A suction fan holds a cleaning robot on the glass. This piece closes the fan's underside and leads the air into its wheel. Datum: fan axis, with z from the glass, in mm.

- Below: four screw bosses with tops at z=30, at (±20,±33), for 2.9 mm screws; between them a foam ring Ø26/38 on a deck at z=29, to be held at 1 mm thick. The deck's air hole is Ø24.
- Above: the housing's walls end at z=32. At each screw it has a recess Ø5.6, 1.2 deep, for location.
- The wheel, Ø58, turns at 25,000 rpm. Its lower face is at z=32.7, and its eye is Ø27.2 and 1.5 deep.
- Flow 2.5 l/s at 2.8 kPa of suction, damp. Little air may leak back round the eye, and nothing may rub.
- Other parts stand beyond x=±35.
- 60,000 a year.

The job is a flat plate with a short collar, and the collar matters most. It rises 1.2 mm into the wheel's eye with a gap of 0.45 mm all round. Air that leaks back must then pass a ring of about 38 mm², against 452 mm² in the 24 mm throat. But the whole suction drives it: 2.8 kPa gives up to 68 m/s, and with a discharge factor of 0.6 about 1.6 l/s leaks back. That is over 60% of the useful flow, so the need for little leakage is not met, and the wheel and its motor must be sized for 4.1 l/s before this piece is made. A closer gap would risk rubbing at 25,000 rpm.

The throat's mouth opens to 25.6 mm below, so the air does not meet a sharp edge. At 2.5 l/s it moves at 5.5 m/s.

I mould it in ABS. The loads are small, damp does not swell it much, and the collar and locating pads come free with the plate. The plate is 69 x 74 mm and 2 mm thick, from z = 30 to 32, and leaves 0.7 mm under the wheel. Four pads, 5.4 mm across and 1 mm high, enter the housing's recesses and centre the two pieces on each other.

CAD program (build123d, mm):

```python
"""Fan inlet."""

import math
from build123d import *

WALL = 2.0
DRAFT = 1.0
BORE_DRAFT = 0.6
CLEAR_D = 3.3
DECK_Z = 27.0  # underside of the deck
DECK_TOP = DECK_Z + WALL
GASKET_FITTED = 1.0
INLET_D, INLET_Z = 24.0, DECK_TOP + GASKET_FITTED
FAN_L = 69.0
FAN_W = 74.0
FAN_R = 14.0
FAN_SCREWS = (40.0, 66.0)
EYE_D = 27.2
SHROUD_Z = 32.7
EYE_GAP = 0.45


def slope(angle):
    return math.tan(math.radians(angle))


def corners(size):
    return [(i * size[0] / 2, j * size[1] / 2) for i in (1, -1) for j in (1, -1)]


def turned(profile, at=(0, 0)):
    """A solid of revolution about an upright axis, from (radius, z) points."""
    section = Face(Wire.make_polygon([(r, 0, z) for r, z in profile]))
    return Solid.revolve(section, 360, Axis.Z).translate((*at, 0))


def post(at, d, root, tip, draft=BORE_DRAFT):
    """A boss or core pin of diameter d at its root, narrowing to its tip."""
    return turned([(0, root), (d / 2, root), (d / 2 - abs(tip - root) * slope(draft), tip), (0, tip)], at)


def drafted(sketch, root, tip, draft=DRAFT):
    """The sketch raised or sunk from root to tip, narrowing as it goes."""
    face = sketch.face().translate((0, 0, root))
    if face.normal_at().Z * (tip - root) < 0:
        face = -face
    if not draft:
        return Solid.extrude(face, (0, 0, tip - root))
    return Solid.extrude_taper(face, (0, 0, tip - root), draft)


def oblong(length, width, radius=0.0, at=(0, 0)):
    with BuildSketch() as sketch:
        with Locations(at):
            RectangleRounded(length, width, radius) if radius else Rectangle(length, width)
    return sketch.sketch


top, r = INLET_Z + WALL, INLET_D / 2
with BuildPart() as inlet:
    add(drafted(oblong(FAN_L, FAN_W, FAN_R), INLET_Z, top, 0))
    add(post((0, 0), EYE_D - 2 * EYE_GAP, top, SHROUD_Z + 1.2, 0))
    add([post(at, 5.4, top, top + 1, 0) for at in corners(FAN_SCREWS)])
    add(turned([(0, INLET_Z), (r + 0.8, INLET_Z), (r, INLET_Z + 1), (r, SHROUD_Z + 1.2), (0, SHROUD_Z + 1.2)]), mode=Mode.SUBTRACT)
    add([post(at, CLEAR_D, INLET_Z, top + 1, 0) for at in corners(FAN_SCREWS)], mode=Mode.SUBTRACT)

result = inlet.part
```
